A robot figure wears a stiff red standing collar, seen from outside and inside. It is decoration, but must survive a tug from a child. Heights are from the top of the neck, on the neck axis.

- It stands on the shoulders' slope, whose half width and half depth are 117 x 75 mm at -53, 84 x 60 at -39 and 58 x 50 at -30.
- The head is a ball of 118 mm radius centred at +115. It turns, with ear discs that reach 129 mm from the axis and down to +74.
- A scarf lies inside, up to 101 mm from the axis at +24. Its corner hangs out over the chest, through a gap at least 110 mm wide at its top.
- No screws may show, and the shoulders are a painted plastic shell.
- 200 a year, in one colour.

Both faces and the rim are in view, so a sheet formed over one tool would show its poorer side. I mould it in ABS, 3 mm thick, and paint it red.

At this volume the tool must stay simple, and the shape allows it. The wall leans outward by well over 10 degrees everywhere, so two halves part along rim and seat without slides. The gate sits on the edge at the back.

The collar is open at the front, with about 120 mm between the tops of its tips for the scarf. From there the rim climbs to +39 at the back, well under the ear discs, and the flare leaves room for the scarf inside.

The lower edge follows the shoulders' slope with a gap of 0.15 mm for adhesive. The fitted edge places it by itself, without screws. But the wall's 3 mm edge alone, on paint, wouldn't survive the tug: 100 N outward at the top of a tip, 20 mm above the seam and spread over 40 mm of it, gives 100 x 20 / (40 x 3² / 6) = 33 MPa, and paint lets go at a few. So the lower edge has a foot, 3 mm thick, that runs 10 mm inward along the slope under the scarf. It is cut off at the tips, where it would run out in thin points. The seam is then 13 mm wide and sees 1.8 MPa, and the tool still needs no slides. The tug also bends wall and foot to about 29 MPa where they meet. ABS yields at about 40, so the tool rounds that inner corner by 1.5 mm.

The foot's underside is masked for painting. I ask the shoulders' designer to keep the strip under it, 13 mm wide, free of paint too, so that the adhesive grips bare plastic.

The part in CadQuery (millimetres):

```python
"""Collar. The neck's axis is z, and the front faces -y. Heights count from the floor: the top of the neck is at z = 1266."""

import math
from functools import cache
from itertools import accumulate
import cadquery as cq

WALL = 3
GLUE = 0.15
WAIST_Z = 892
NECK_TOP = 1266
TORSO = ((WAIST_Z, 110, 87, 2.4), (930, 116, 91, 2.4), (975, 131, 98, 2.45), (1020, 149, 105, 2.5), (1060, 163, 109, 2.55), (1110, 170, 110, 2.6),
         (1150, 167, 105, 2.6), (1175, 158, 98, 2.55), (1195, 143, 88, 2.5), (1213, 117, 75, 2.4), (1227, 84, 60, 2.2), (1236, 58, 50, 2),
         (1248, 47, 46, 2), (NECK_TOP, 45, 45, 2))
COLLAR = ((1208, 74, 58, 2, 0, 1), (1230, 83, 65, 2, 0, 3), (1256, 99, 78, 2, 0, 6), (1282, 115, 92, 2, 0, 9), (1312, 124, 102, 2, 0, 11))
COLLAR_RIM = ((-47, 1248), (-28, 1274), (5, 1294), (50, 1303), (125, 1305))
FOOT = 10  # the glued foot's reach inward from the wall; the tool rounds their corner by 1.5, which isn't drawn
FOOT_END = 30  # the angle from the front at which the foot is cut off, on either side
HEAD_Z = 1381


def eased(rows, steps):
    """A function of 0..1 that runs smoothly through the rows, and never overshoots them."""
    rates = [[(v - u) / h for u, v in zip(a, b)] for a, b, h in zip(rows, rows[1:], steps)]
    slopes = [rates[0], *([2 * p * q / (p + q) if p * q > 0 else 0 for p, q in zip(a, b)] for a, b in zip(rates, rates[1:])), rates[-1]]
    marks = [0, *accumulate(steps)]

    def row(s):
        k = max([0] + [i for i, m in enumerate(marks[:-1]) if m <= s * marks[-1]])
        t, h = (s * marks[-1] - marks[k]) / steps[k], steps[k]
        return [(1 + 2 * t) * (1 - t) ** 2 * a + t * (1 - t) ** 2 * h * p + t * t * (3 - 2 * t) * b + t * t * (t - 1) * h * q
                for a, b, p, q in zip(rows[k], rows[k + 1], slopes[k], slopes[k + 1])]
    return row


@cache
def profile(rows):
    rows = [(*r, 0, 0, 0)[:7] for r in rows]
    return eased(rows, [math.hypot(b[0] - a[0], max(abs(b[1] - a[1]), abs(b[2] - a[2]))) for a, b in zip(rows, rows[1:])])


def spot(rows, s, angle):
    """A point of the surface; the angle counts from the front toward +x."""
    z, a, b, n, x, y, train = profile(rows)(s)
    u, v = math.sin(math.radians(angle)), -math.cos(math.radians(angle))
    k = (abs(u) ** n + abs(v) ** n) ** (-1 / n)
    return cq.Vector(x + a * u * k, y + (b + train * (v > 0)) * v * k, z)


def normal(rows, s, angle):
    return (spot(rows, s, angle + 0.5) - spot(rows, s, angle - 0.5)).cross(spot(rows, s + 0.002, angle) - spot(rows, s - 0.002, angle)).normalized()


def ring(points):
    return cq.Wire.assembleEdges([cq.Edge.makeSpline(points, periodic=True, parameters=list(range(len(points) + 1)))])


def round_about(count=32):
    """Even angles all round, from the back."""
    return [185 + 360 * k / count for k in range(count)]


def skin(rows, inset=0, count=40, around=32):
    """The smooth solid through the rows, or the one that lies inset inside it; its ends stay level."""
    rings = []
    for k in range(count + 1):
        points = []
        for angle in round_about(around):
            out = normal(rows, k / count, angle)
            if k in (0, count):
                out = cq.Vector(out.x, out.y, 0) * (1 / (1 - out.z ** 2))
            points.append(spot(rows, k / count, angle) - out * inset)
        rings.append(ring(points))
    return cq.Solid.makeLoft(rings)


def above_collar():
    """The room over the collar's rim and before its tips."""
    (y0, z0), (y1, z1) = COLLAR_RIM[0], COLLAR_RIM[-1]
    return (
        cq.Workplane("YZ")
        .moveTo(y0, z0)
        .spline(COLLAR_RIM[1:], includeCurrent=True)
        .lineTo(2 * y1, z1)
        .lineTo(2 * y1, HEAD_Z)
        .lineTo(-2 * y1, HEAD_Z)
        .lineTo(-2 * y1, COLLAR[0][0])
        .lineTo(y0 - 3, COLLAR[0][0])
        .close()
        .extrude(2 * y1, both=True)
    )


def collar_seat():
    return cq.Workplane(obj=skin(TORSO)).translate((0, 0, GLUE))


def level(rows, z):
    """Where between 0 and 1 the rows reach height z."""
    low, high = 0, 1
    for _ in range(30):
        middle = (low + high) / 2
        low, high = (middle, high) if profile(rows)(middle)[0] < z else (low, middle)
    return low


def foot_edge(angle, inset):
    """The point where the wall's outside, moved in by the inset, meets the shoulders."""
    low, high = 0, 1
    for _ in range(30):
        middle = (low + high) / 2
        p = spot(COLLAR, middle, angle) - normal(COLLAR, middle, angle) * inset
        _, a, b, n, *_ = profile(TORSO)(level(TORSO, p.z))
        low, high = (middle, high) if abs(p.x / a) ** n + abs(p.y / b) ** n < 1 else (low, middle)
    return p


def collar_foot():
    """The foot from tip to tip round the back. It runs 1 into the wall, and down into the shoulders, whose seat is cut from it later."""
    sections = []
    for k in range(25):
        angle = FOOT_END + (360 - 2 * FOOT_END) * k / 24
        outer, inner = foot_edge(angle, WALL - 1), foot_edge(angle, WALL + FOOT)
        across, up = (inner - outer).normalized(), cq.Vector(0, 0.1, 1)  # up leans back, so that the tool draws at the foot's ends
        up = (up - across * up.dot(across)).normalized()
        top, bottom = up * (WALL + GLUE), up * -WALL
        sections.append(cq.Wire.makePolygon([outer + top, inner + top, inner + bottom, outer + bottom], close=True))
    return cq.Solid.makeLoft(sections)


result = (
    cq.Workplane(obj=skin(COLLAR, 0, 8))
    .cut(cq.Workplane(obj=skin(COLLAR, WALL, 8)))
    .union(cq.Workplane(obj=collar_foot()))
    .cut(above_collar())
    .cut(collar_seat())
)
```
